- The moving core of a solenoid that kicks a football; the coil pulls it forward.
- The coil is 100 mm long, with a plastic tube of 19.5 mm bore through it. Stroke 70 mm.
- Ahead of the core a non-magnetic rod of the same diameter carries the kicking head. It joins by an M8 stud, 36 mm long, half in each piece.
- The head meets the ball after 26 mm of travel. The pull fades once the core's front passes the coil's middle.
- Behind, a 4.76 mm thick stop ring is held by an M8 x 20 screw. At rest its front face is 122.7 mm behind the coil's rear end.
- Pull: 60 N mean, 90 N peak. A kick without a ball ends on the stop ring with 2 kN.
- Four a year, indoors, running dry.

The core has to be magnetic and cheap to machine, so it is mild steel. Bright bar of 19.05 mm already has a sliding surface and leaves 0.45 mm of play in the 19.5 mm tube, so only the ends are worked: faced, chamfered and tapped. Zinc plating keeps rust out of the tube.

Its length of 142.7 mm follows from where the front should start. Reaching 20 mm into the coil at rest, it is pulled from the first moment. It has 30 mm to go to the coil's middle, and the head meets the ball after 26 mm, while the pull is still strong.

Both ends have M8 threads 20 mm deep. The front one takes its half of the stud. The rear one takes the 15 mm of screw left behind the stop ring. That screw sees the 2 kN of an empty kick: about 55 MPa on an M8 thread's 36.6 mm².

The model, in CadQuery:

```python
"""Plunger iron, built along z: the front face lies at z = 0, the rear face at z = IRON_L.

The _X values run rearward from a point 5 mm behind the coil's rear end.
"""

from math import radians, tan
import cadquery as cq

PITCH = {3: 0.5, 4: 0.7, 5: 0.8, 6: 1, 8: 1.25}
CORE = {3: 2.5, 4: 3.3, 5: 4.2, 6: 5, 8: 6.8}
LEAD_IN = 0.5
STROKE = 70
PLUNGER_D = 19.05
COIL_X = -105
COIL_L = 100
CHEEK_T = 12.7
CHEEKS_X = (COIL_X - CHEEK_T, COIL_X + COIL_L)
BOBBIN_TAIL = 28
BUFFER_T = 12
IRON_X = -25
SPRING_X = CHEEKS_X[1] + CHEEK_T
SPRING_L = BOBBIN_TAIL + STROKE + BUFFER_T
RING_X = SPRING_X + SPRING_L


def tapped(size, depth):
    """A blind thread from z = 0 up, drilled three pitches deeper, with a drill's point of 118 degrees."""
    r, core_r = size / 2, CORE[size] / 2
    drilled = depth + 3 * PITCH[size]
    return (
        cq.Workplane("XZ")
        .polyline([
            (0, 0),
            (r, 0),
            (r, depth),
            (core_r, depth),
            (core_r, drilled),
            (0, drilled + core_r / tan(radians(59))),
        ])
        .close()
        .revolve(360, (0, 0, 0), (0, 1, 0))
    )


PLUNGER_TAP = 20
IRON_L = RING_X - IRON_X

front_tap = tapped(8, PLUNGER_TAP)
rear_tap = front_tap.rotate((0, 0, IRON_L / 2), (1, 0, IRON_L / 2), 180)

result = (
    cq.Workplane("XY")
    .circle(PLUNGER_D / 2)
    .extrude(IRON_L)
    .faces("<Z or >Z")
    .edges()
    .chamfer(LEAD_IN)
    .cut(front_tap)
    .cut(rear_tap)
)
```
